- Ties the ball nut of a linear axis to the carriage above it. Datum: screw axis, and the seat of the nut's flange.
- Nut: body 28 mm, flange 48 mm with flats 40 apart, and M5 screws on a 38 mm circle at 45° to the flats.
- Carriage: flat underside 20 mm above the axis. Its M5 screws come down 16.5 mm either side of the axis, 20 and 33 mm behind the flange seat.
- Beam: its face lies 25 mm below the axis and moves past. Sensors in it respond to a 6 x 3 mm magnet, which must face them on the centreline, 20 mm behind the flange seat.
- Guide blocks leave 45 mm of width between them.
- Thrust along the screw: 1.4 kN, with peaks of 4.2 kN either way.
- 60 a year.

The peak thrust acts 20 mm below the carriage, so it tips the housing with 4,200 × 0.020 = 84 N m as well as pushing it. Tipping over its rear edge, the front pair of carriage screws feels about 1.9 kN each, which M5 screws in 9 mm deep threads can take.

A block of 6061, 44 wide and 40 long, is milled and bored in line with the thrust. It leaves 0.5 mm to the guide blocks on each side and 8 mm of wall beside the 28 mm bore. Its underside ends 19.5 mm below the axis, 5.5 mm clear of the beam.

The flange's threads are 11.5 mm deep, with tap drills to 13.9 mm. That stops them short of the first carriage screws at 20 mm. The magnet is glued flush into a 6.1 mm pocket in the underside.

The part in FreeCAD (millimetres):

```python
"""Nut housing. The screw axis is z, with the flange's seat at z = 0 and the block behind it toward -z; the carriage lies toward +y."""

import math
import FreeCAD as App
import Part
from FreeCAD import Vector


def grid(xs, ys):
    return [(x, y) for y in ys for x in xs]


def both(size):
    return (-size, size)


def polar(radius, angle):
    return (radius * math.cos(math.radians(angle)), radius * math.sin(math.radians(angle)))


def bolt_circle(d, count, start=0):
    return [polar(d / 2, start + 360 * k / count) for k in range(count)]


PITCH = {3: 0.5, 4: 0.7, 5: 0.8, 6: 1, 8: 1.25}
RUN_OUT = 3  # pitches drilled past a blind thread
LEAD_IN = 0.5  # chamfer at the bore's mouth
MAGNET_T = 3
MAGNET_SEAT = 6.1
BLOCK_TOP = 20
NUT_D = 28
NUT_CIRCLE = 38
NUT_HOLES = bolt_circle(NUT_CIRCLE, 4, 45)
HOUSING_W, HOUSING_L, HOUSING_BELOW, HOUSING_THREAD = 44, 40, 19.5, 11.5
HOUSING_HOLES = grid(both(16.5), (20, 33))
DECK_THREAD = 9


def drill(shape, points, direction, d, depth):
    return shape.cut([Part.makeCylinder(d / 2, depth, p, direction) for p in points])


def tap(shape, points, direction, size, depth):
    """Blind threads with their tap drill."""
    shape = drill(shape, points, direction, size, depth)
    return drill(shape, points, direction, size - PITCH[size], depth + RUN_OUT * PITCH[size])


def bore(shape, d, depth):
    """A seat with its lead-in."""
    shape = shape.cut(Part.makeCylinder(d / 2, depth, Vector(0, 0, -depth)))
    return shape.cut(Part.makeCone(d / 2 - LEAD_IN, d / 2 + LEAD_IN, 2 * LEAD_IN, Vector(0, 0, -2 * LEAD_IN)))


housing = Part.makeBox(HOUSING_W, HOUSING_BELOW + BLOCK_TOP, HOUSING_L,
                       Vector(-HOUSING_W / 2, -HOUSING_BELOW, -HOUSING_L))
housing = housing.makeFillet(1, [e for e in housing.Edges if e.BoundBox.ZLength > HOUSING_L / 2])
housing = bore(housing, NUT_D, HOUSING_L)  # SFU1605 nut
housing = tap(housing, [Vector(x, y, 0) for x, y in NUT_HOLES], Vector(0, 0, -1), 5, HOUSING_THREAD)
housing = tap(housing, [Vector(x, BLOCK_TOP, -z) for x, z in HOUSING_HOLES], Vector(0, -1, 0), 5, DECK_THREAD)
housing = drill(housing, [Vector(0, -HOUSING_BELOW, -HOUSING_L / 2)], Vector(0, 1, 0), MAGNET_SEAT, MAGNET_T)

result = housing
Part.show(result)
```
